Design one arm that fits all four corners of a small quadcopter and can be changed by drawing a single M2 screw. Taking the frame's centre as datum, the motor is at (46.4, 34.7) mm and the screw at (10, 10) mm; an 8 mm square block with 1.4 mm corners sits at the centre to stop the arm turning, and neighbouring arms begin at the lines x = 0 and y = 0. Plates above and below grip the root to about 7 mm beyond the screw. The motor has four M2 screws on a 9 mm circle, at 45° to the arm, and needs a 4 mm hole for its shaft clip. A tip guard has a 2.8 mm peg 6.5 mm beyond the motor axis. Loads at the motor are 3 N upwards and 10 N sideways. Chafed wires must not short through it. We need 2,000 a year.

One part for four corners means a flat profile with plain holes: turned over, it becomes the opposite hand. It is drilled and routed from 3 mm phenolic laminate, which insulates.

Thrust bends it most where the plates let go, about 37 mm from the motor. The shank is 6.7 mm wide there, so the stress is 111 / 10 = 11 MPa. It tapers to 5.6 mm near the motor, where the moment is small. The 10 N sideways bends the same section harder: 370 / 22.4 = 16.5 MPa. Both together make 28 MPa at the shank's edges, about a third of the 80 MPa that even plain grades of this laminate bear in bending.

The root stops 0.02 mm short of each neighbour's line and is notched to fit the block without play. The notch's inner corner is 1.1 mm in radius, smaller than the block's 1.4 mm, so the flats bear first. With a close 2.05 mm screw hole, the arm can swing only 0.15°.

The motor pad is 12.7 mm at its widest. A 3 mm hole in the tip takes the guard's peg.

The model, in build123d:

```python
"""Arm. The motor's axis is the origin, not the frame's centre, and the tip points to +y."""

import math
from build123d import *

ARM_T = 3.0
SCREW_HOLE = 2.2
ARM_SCREW_HOLE = 2.05
MOTOR_X, MOTOR_Y = 46.4, 34.7
STACK = 20.0  # the four arms' screws stand at the corners of a square of this side
KEY_W = 8.0
ARM_ANGLE = math.atan2(MOTOR_Y - STACK / 2, MOTOR_X - STACK / 2)
ARM_SCREW_AT = math.hypot(MOTOR_Y - STACK / 2, MOTOR_X - STACK / 2)
MOTOR_CIRCLE = 9.0  # the M2 circle of 1103 to 1204 motors
SHAFT_HOLE = 4.0
TIP_HOLE, TIP_HOLE_AT = 3.0, 6.5
MOTOR_SEAT = [(6.8, -3.9, 2.6), (4.9, 0.3, 5), (6.1, 4.6, 1.7), (0, 12.8, 4)]
SHANK_OUTLINE = [(4.3, -ARM_SCREW_AT, 10), (3.4, -39.5, 17), (2.7, -9, 9.5), *MOTOR_SEAT]
ROOT_PLAY, ROOT_X, ROOT_Y, ROOT_R, NOTCH_R = 0.02, 7.5, 8.4, 0.3, 1.1
NOTCH = KEY_W / 2  # no play on the key: an arm swings 0.15 degrees each way in its screw's hole
ROOT_OUTLINE = [(ROOT_PLAY, ROOT_Y, ROOT_R), (ROOT_PLAY, NOTCH, ROOT_R), (NOTCH, NOTCH, NOTCH_R), (NOTCH, ROOT_PLAY, ROOT_R),
                (ROOT_X, ROOT_PLAY, ROOT_R)]


def whole(half):
    """All corners of an outline that is symmetric about the y axis."""
    return half + [(-x, y, r) for x, y, r in reversed(half) if x]


def rounded(corners):
    """The face inside a list of corners, each rounded to its radius."""
    with BuildSketch() as sketch:
        Polygon(*[corner[:2] for corner in corners], align=None)
        for x, y, radius in corners:
            fillet(sketch.vertices().sort_by_distance((x, y, 0))[0], radius)
    return sketch.sketch


def on_arm(x, y, radius):
    """A corner of the frame's +x +y quarter, in the coordinates of the arm that lies there."""
    corner = Vector(x - MOTOR_X, y - MOTOR_Y).rotate(Axis.Z, 90 - math.degrees(ARM_ANGLE))
    return corner.X, corner.Y, radius


with BuildPart() as arm:
    extrude(rounded(whole(SHANK_OUTLINE) + [on_arm(*corner) for corner in ROOT_OUTLINE]), ARM_T)
    with Locations((0, 0, ARM_T)):
        Hole(SHAFT_HOLE / 2)
        with PolarLocations(MOTOR_CIRCLE / 2, 4, start_angle=45):
            Hole(SCREW_HOLE / 2)
        with Locations((0, TIP_HOLE_AT)):
            Hole(TIP_HOLE / 2)
        with Locations((0, -ARM_SCREW_AT)):
            Hole(ARM_SCREW_HOLE / 2)

result = arm.part
```
